- Inside a robot's elbow, the lower harness plugs into the wrist's here. The part also holds the wrist's leads on the forearm's roll axis, where they twist ±180°.
- Datum: the roll axis, at a cast pad's rear face; x back, y left, z up.
- Pad: two M4 threads at (y, z) = (±8, 46), screwed from behind.
- Panel sockets (width × height): 41.4 × 12 at (0, 33), 39.3 × 9.4 at (−13, 20), 21.3 × 9.4 at (22, 20).
- Air unions, M8: (43, 7) and (24, 7).
- Lead bundle: Ø13 on the axis, passing through to the front.
- Its cable tie sits at x 34. The tie's foot is 7.7 below the axis, and its M4 screw, put in from above, 18 to the left.
- Room: a hollow of radius 55 round the axis, open at the back. Two Ø14 bosses for the lid's screws stand in it at (±36, 38), from x 9 to 22, and the part goes in past them.
- A lead may be tugged with 10 N. 200 a year.

Everything hangs from two screws in a tight hollow, so one piece of 2 mm 5052 sheet does it: cut by laser, then bent once. The outline stays within 52 mm of the axis, at least 3 mm from the wall. On its way in, the bracket is held 6 mm low to pass the lid's bosses.

The sockets latch into their openings. A push fit, 0.04 mm smaller than the housings, wouldn't do: a laser cut strays by some 0.1 mm, so the sockets might jam or not go in at all. Each opening is therefore 0.3 mm larger than its housing both ways: 41.7 × 12.3, 39.6 × 9.7 and 21.6 × 9.7 mm. 

Below the sockets the edge curves round the axis in an open bay of radius 11. It clears the 13 mm bundle by 4.5 mm, so the leads twist without rubbing.

An arm 14 mm wide is bent back beside the bay. Its top is 7.7 mm below the axis, which puts the tie's loop on it. The 5.4 mm hole, drilled after bending, takes a clinch nut, as 2 mm sheet is too thin for a good M4 thread.

A 10 N tug, 32 mm from the plate, gives 320 / 9.3 = 34 MPa in the arm, and an estimated 60 beside the upper socket.

The model, in build123d:

```python
"""Elbow bracket. Here x points left, y up and z forward; the roll axis is at y = 35, and the pad's face at z = 2."""

import math
from collections import namedtuple
from build123d import *

ELBOW_OFFSET = 35
FRONT = (1, 0, 0)  # this and LEFT are only the x and y in which the arm is drawn, before it is turned into place
LEFT = (0, 1, 0)
SOCKET_PLAY = 0.3  # what an opening has over its socket's housing, both ways: a laser cut strays by some 0.1
Thread = namedtuple("Thread", "pitch core clear head key washer")  # ISO 261, 273, 4762 and 7089
THREAD = {2.5: Thread(0.45, 2.05, 2.9, 4.5, 2, None), 3: Thread(0.5, 2.5, 3.4, 5.5, 2.5, (3.2, 7, 0.5)), 4: Thread(0.7, 3.3, 4.5, 7, 3, (4.3, 9, 0.8)),
          5: Thread(0.8, 4.2, 5.5, 8.5, 4, (5.3, 10, 1)), 6: Thread(1, 5, 6.6, 10, 5, None), 8: Thread(1.25, 6.8, 9, 13, 6, None),
          10: Thread(1.5, 8.5, 11, 16, 8, (10.5, 20, 2)), 12: Thread(1, 11, 12.5, 18, 10, None)}  # M12 is the fine thread, M12x1
Family = namedtuple("Family", "name rating pitch rim width nose back")
MINI_FIT, MICRO_FIT = Family("Mini-Fit Plus", "600 V 13 A", 4.2, 1.2, 9.6, 9, 11), Family("Micro-Fit 3.0", "250 V 5 A", 3, 0.9, 7, 8, 6)
Plug = namedtuple("Plug", "family poles at")
PLUG_WALL = 1.2
SLIDE = 1.25
PLATE_T = 2
BREAK_X, BREAK_SCREWS, BREAK_AIR = -44, [(8, 81), (-8, 81)], [(43, 42), (24, 42)]
BREAK_PLUGS = {"power": Plug(MINI_FIT, 18, (0, 68)), "encoder": Plug(MICRO_FIT, 24, (-13, 55)), "signal": Plug(MICRO_FIT, 12, (22, 55))}
BRACKET = [(8, 81, 5), (-8, 81, 5), (-21, 74, 4), (-33, 58, 4), (-33, 51, 4), (0, ELBOW_OFFSET, -11), (13, 33, 2), (43, 42, 8), (21, 74, 4)]
ELBOW_TIE_X, TIE_ARM_WIDTH, TIE_ARM_CORNER = -78, 14, 4
AIR_HOLE = 8.4
Tie = namedtuple("Tie", "bore reach")  # a harness tie's loop, and how far from it the screw stands
WRIST_TIE = Tie(13, 18)
TIE_BAND = (1.2, 5)
CLINCH_SHANK = (5.4, 0.9)


def across(x, z=0.0):
    """The plane square to the x axis at x; its own x and y run along y and z."""
    return Plane((x, 0, z), x_dir=LEFT, z_dir=FRONT)


def chain(circles, inset=0.0):
    """The arcs and tangents round a chain of circles, in their order."""
    rings = [(Vector(x, y), r - inset) for x, y, r in circles]
    outward = []
    for (a, ra), (b, rb) in zip(rings, rings[1:] + rings[:1]):
        turn = math.atan2((b - a).Y, (b - a).X) - math.acos((ra - rb) / (b - a).length)
        outward.append(Vector(math.cos(turn), math.sin(turn)))
    edges = []
    for k, (centre, r) in enumerate(rings):
        before, after, (next_centre, next_r) = outward[k - 1], outward[k], rings[(k + 1) % len(rings)]
        edges.append(Edge.make_tangent_arc(centre + before * r, Vector(-before.Y, before.X), centre + after * r))
        edges.append(Edge.make_line(centre + after * r, next_centre + after * next_r))
    return edges


def outline(circles, inset=0.0, plane=Plane.XY):
    if len(circles) == 1:
        return plane * Pos(circles[0][:2]) * Face(Wire.make_circle(circles[0][2] - inset))
    return plane * Face(Wire(chain(circles, inset)))


def corners(size, at=(0, 0)):
    return [(at[0] + a * size[0] / 2, at[1] + b * size[1] / 2) for a, b in ((1, 1), (-1, 1), (-1, -1), (1, -1))]


def oblong(size, radius, at=(0, 0)):
    return [(x, y, radius) for x, y in corners((size[0] - 2 * radius, size[1] - 2 * radius), at)]


def prism(circles, plane, length, inset=0.0):
    return Solid.extrude(outline(circles, inset, plane), plane.z_dir * length)


def rod(d, plane, start, end, at=(0, 0)):
    return Solid.make_cylinder(d / 2, abs(end - start), Plane(plane.from_local_coords((*at, min(start, end))), plane.x_dir, plane.z_dir))


def plate(circles, thick, holes, slots=(), slot_way=0.0):
    """holes: (spots, diameter) pairs; slots: (spots, width)."""
    with BuildPart() as part:
        with BuildSketch():
            add(outline(circles))
            for spots, d in holes:
                with Locations(*spots):
                    Circle(d / 2, mode=Mode.SUBTRACT)
            if slots:
                with Locations(*slots[0]):
                    SlotCenterToCenter(2 * SLIDE, slots[1], rotation=slot_way, mode=Mode.SUBTRACT)
        extrude(amount=thick)
    return part.part


def bent_tab(t, root, tab, hole, hand, bore=4):
    """It takes a screw. It leaves the -x edge of a plate of thickness t, and is bent up (hand 1) or down (-1)."""
    inner, width, height, radius = tab
    near, far = (t, 0)[::hand]
    with BuildPart(mode=Mode.PRIVATE) as part:
        with BuildSketch(Plane.XZ) as section:
            Polygon(*[(root, far), (root, near), (inner, near), (inner, hand * height), (inner - t, hand * height), (inner - t, far)][::hand], align=None)
            fillet([v for v in section.vertices() if (v.X, v.Y) == (inner, near)], radius)
            fillet([v for v in section.vertices() if (v.X, v.Y) == (inner - t, far)], radius + t)
        extrude(amount=width / 2, both=True)
        add(rod(bore, across(inner), -t - 1, 1, (0, hand * hole)), mode=Mode.SUBTRACT)
    return part.part


def nose_size(plug):
    return plug.poles / 2 * plug.family.pitch + plug.family.rim, plug.family.width


def housing_size(plug, grip=0.0):
    return [size + 2 * PLUG_WALL - grip for size in nose_size(plug)]


BRACKET_X = BREAK_X - PLATE_T
TIE_ARM_TOP, TIE_ARM_HOLE = ELBOW_OFFSET - WRIST_TIE.bore / 2 - TIE_BAND[0], BRACKET_X - ELBOW_TIE_X
TIE_ARM = (TIE_ARM_TOP, TIE_ARM_WIDTH, TIE_ARM_HOLE + TIE_ARM_WIDTH / 2, PLATE_T)


def bracket_plate():
    with BuildPart() as part:
        add(plate(BRACKET, PLATE_T, [(BREAK_SCREWS, THREAD[4].clear), (BREAK_AIR, AIR_HOLE)]))
        add([prism(oblong(housing_size(plug, -SOCKET_PLAY), 0.5, plug.at), Plane.XY, PLATE_T) for plug in BREAK_PLUGS.values()], mode=Mode.SUBTRACT)
    return part.part


with BuildPart() as part:
    add(bracket_plate())
    add(Pos(WRIST_TIE.reach, 0) * Rot(0, 0, 90) * bent_tab(PLATE_T, ELBOW_OFFSET, TIE_ARM, TIE_ARM_HOLE, -1, CLINCH_SHANK[0]))
    fillet(part.edges().filter_by(Axis.Y).group_by(Axis.Z)[0], TIE_ARM_CORNER)

result = part.part
```
